At 20,000 a year, we need the end fitting that joins a steel pushrod to the horn of a small drone's elevon, outdoors under the wing. Taking the axis of the horn's hole as datum, the horn is a plate 2 mm thick with a 1.76 mm hole in an eye of 2.9 mm radius, pinned by an M1.6 × 6 screw, and it turns 36° in the fitting; the pushrod lies in the plate's middle plane, square to the pin, and its M1.6 × 0.35 thread ends 9 mm from the datum, with a lock nut behind the fitting. It carries 4 N in flight and 16 N if the servo stalls, and must let the linkage be trimmed by 2 mm either way.

The pull is small but reverses all the time, and threads must hold without inserts. PA6 is tough and cuts a clean thread, so the clevis is injection-moulded and then tapped M1.6 for both screw and rod.

- **Fork.** The slot is 2.4 mm wide, 0.2 mm clear of the horn on each side, and open above and below so that the horn can swing. It runs 6 mm behind the pin, past the 2.9 mm eye.
- **Arms.** Each is 1.8 mm thick, so the fork is 6 mm wide and the screw ends flush. Both arms are threaded. At 16 N the pin bears at 16 / (1.6 × 3.6) = 2.8 MPa.
- **Shank.** It is 3.8 mm across and ends 15 mm from the pin. The rod grips 6 mm of a 9 mm hole, so it can go 3 mm deeper before it enters the slot, or back out 2 mm and keep 4.

The part in build123d (millimetres):

```python
"""Clevis. Its screw passes along x at the origin."""

from build123d import *

HORN_T = 2
WIRE_THREAD_D = 1.6
CLEVIS_L = 15
CLEVIS_W = 6
CLEVIS_H = 4.2
CLEVIS_SLOT = 6


def rod(d, start, end):
    way = Vector(end) - Vector(start)
    return Solid.make_cylinder(d / 2, way.length, Plane(start, z_dir=way))


thread_d = WIRE_THREAD_D

with BuildPart() as clevis:
    with BuildSketch(Plane.YZ):
        with Locations((-(CLEVIS_SLOT + 1.5 - CLEVIS_H / 2) / 2, 0)):
            SlotOverall(CLEVIS_SLOT + 1.5 + CLEVIS_H / 2, CLEVIS_H)
        with Locations((-CLEVIS_SLOT, 0)):
            Rectangle(3, CLEVIS_H)
    extrude(amount=CLEVIS_W / 2, both=True)
    add(rod(CLEVIS_H - 0.4, (0, -CLEVIS_L, 0), (0, -CLEVIS_SLOT - 1, 0)))
    Box(HORN_T + 0.4, 2 * CLEVIS_SLOT, 10, mode=Mode.SUBTRACT)
    add([rod(thread_d, (-CLEVIS_W, 0, 0), (CLEVIS_W, 0, 0)), rod(thread_d, (0, -CLEVIS_L, 0), (0, -CLEVIS_SLOT, 0))], mode=Mode.SUBTRACT)

result = clevis.part
```
